One of the fast pinions in a steering servo turns on a fixed pin, carries a brass wheel and drives the next one. Heights are from the lower thrust face of the case.

- Pin: hardened steel, 1.2 mm.
- Upper thrust face: 2.5 mm. The gear needs a little end float.
- Wheel carried: 0.9 mm thick, 3.0 mm plain bore, between 1.55 and 2.45 mm. It is held by the pinion alone.
- Wheel driven: 28 teeth, module 0.3, 20 degrees, unshifted, 5.825 mm away, face from 0.15 to 1.35 mm. Reduction 2.8.
- Another wheel beside it leaves a radius of 2.6 mm.
- 5,650 rpm unloaded; 63 mN m at the worst load, both ways, greased.
- 20,000 a year.

Ten teeth give the reduction of 2.8. The centre distance is wider than standard and asks for a shift of +0.45. That thickens the teeth and leaves 0.65 mm of metal between their roots and the bore.

The teeth push with 63 / 1.5 = 42 N, and soft stainless would tend to seize on a steel pin. So the piece is stainless 420, turned, hobbed and then hardened.

The teeth run the full 2.4 mm length, which leaves 0.05 float at each end. Over the last 0.9 mm they are turned down to 3.05 mm. Pressed into the wheel's 3.0 bore, they bite into the brass and drive it, and the step, 1.5 mm from the pinion's lower end, is its shoulder.

The bore is 1.22 mm, 0.02 over the pin. It is sized before an air quench that should move it by about 0.1%; the first lot needs gauging.

The model, in build123d:

```python
"""Second pinion. Z = 0 is its lower end, 0.05 above the case's lower thrust face; the heights in STAGES are from the servo's underside."""

import math
from collections import namedtuple
from build123d import *

EDGE = 0.1
BACKLASH = 0.01  # taken off each gear's teeth
Gear = namedtuple("Gear", "teeth shift backlash", defaults=[BACKLASH])
PRESSURE_ANGLE = 20
MODULE = 0.3  # the finest hob; all five meshes share it
PINIONS = [Gear(10, 0.35), Gear(19, 0), Gear(10, 0.45), Gear(12, 0.5), Gear(10, 0.4)]
GEAR_PLAY = 0.02  # of each compound gear, on its pin or in its bushes; the bores are sized soft, and the air quench moves them by about 0.1%, or 0.001 on this one
PRESS = 0.03
BITE = 0.05
SPLINED = (3, 4)
Stage = namedtuple("Stage", "low high wheel_low wheel_high hub pin pin_length pin_foot")
STAGES = {
    1: Stage(22.4, 24.7, 22.4, 23.2, 5.4, 1.5, 5, 20.8),
    2: Stage(22.3, 24.7, 23.8, 24.7, 3, 1.2, 5, 20.8),
    3: Stage(19.9, 23.6, 22.4, 23.6, 3.5, 1.5, 10, 16),
    4: Stage(14.7, 22.2, 20, 22.2, 3.4, 2, 14.6, 11.8),
}
PRESSURE = math.radians(PRESSURE_ANGLE)


def polar(radius, angle, about=(0, 0)):
    return about[0] + radius * math.cos(math.radians(angle)), about[1] + radius * math.sin(math.radians(angle))


def involute(angle):
    return math.tan(angle) - angle


def tip_d(gear):
    return MODULE * (gear.teeth + 2 + 2 * gear.shift)


def base_r(gear):
    return MODULE * gear.teeth / 2 * math.cos(PRESSURE)


def half_tooth(gear, radius):
    """Half the angle that a tooth takes at that radius."""
    roll = math.acos(min(1, base_r(gear) / radius))
    tooth = MODULE * (math.pi / 2 + 2 * gear.shift * math.tan(PRESSURE)) - gear.backlash
    return math.degrees(tooth / (MODULE * gear.teeth) + involute(PRESSURE) - involute(roll))


def tooth_gaps(gear):
    """All the gaps of an involute gear whose first tooth points along +X."""
    tip = tip_d(gear) / 2
    root = tip - 2.25 * MODULE
    start = max(base_r(gear), root)
    middle = 180 / gear.teeth

    def flank_point(radius, side):
        return polar(radius, middle + side * (middle - half_tooth(gear, radius)))

    with BuildSketch() as gap:
        with BuildLine():
            for side in (-1, 1):
                flank = [flank_point(r, side) for r in (start, 0.6 * start + 0.4 * tip, tip + 0.01)]
                ThreePointArc(*flank)
                Line(flank[-1], polar(tip + MODULE, middle))
                if root < start:
                    Line(flank_point(root, side), flank[0])
            Line(flank_point(root, -1), flank_point(root, 1))
        make_face()
    with BuildSketch() as gaps:
        with PolarLocations(0, gear.teeth):
            add(gap.sketch)
    return gaps.sketch


def half_section(points):
    """A closed outline of (radius, z) points, ready to be revolved about Z."""
    with BuildSketch(Plane.XZ) as section:
        Polygon(*points, align=None)
    return section.sketch


def pinion_outline(n):
    """The turned outside of pinion n, (radius, z), hub end on top. The teeth of the hub are turned down to drive the wheel."""
    stage = STAGES[n]
    rim, hub = tip_d(PINIONS[n]) / 2, (stage.hub + (PRESS if n in SPLINED else BITE)) / 2
    length = stage.high - stage.low
    shoulder = length - (stage.wheel_high - stage.wheel_low)
    return [(rim - EDGE, 0), (rim, EDGE), (rim, shoulder), (hub, shoulder), (hub, length - EDGE), (hub - EDGE, length)]


n = 2

outline = pinion_outline(n)
length, hole = outline[-1][1], (STAGES[n].pin + GEAR_PLAY) / 2
with BuildPart() as pinion:
    revolve(half_section([(hole, 0), *outline, (hole + EDGE, length), (hole, length - EDGE)]), Axis.Z)
    extrude(tooth_gaps(PINIONS[n]), length, dir=(0, 0, 1), mode=Mode.SUBTRACT)

result = pinion.part
```
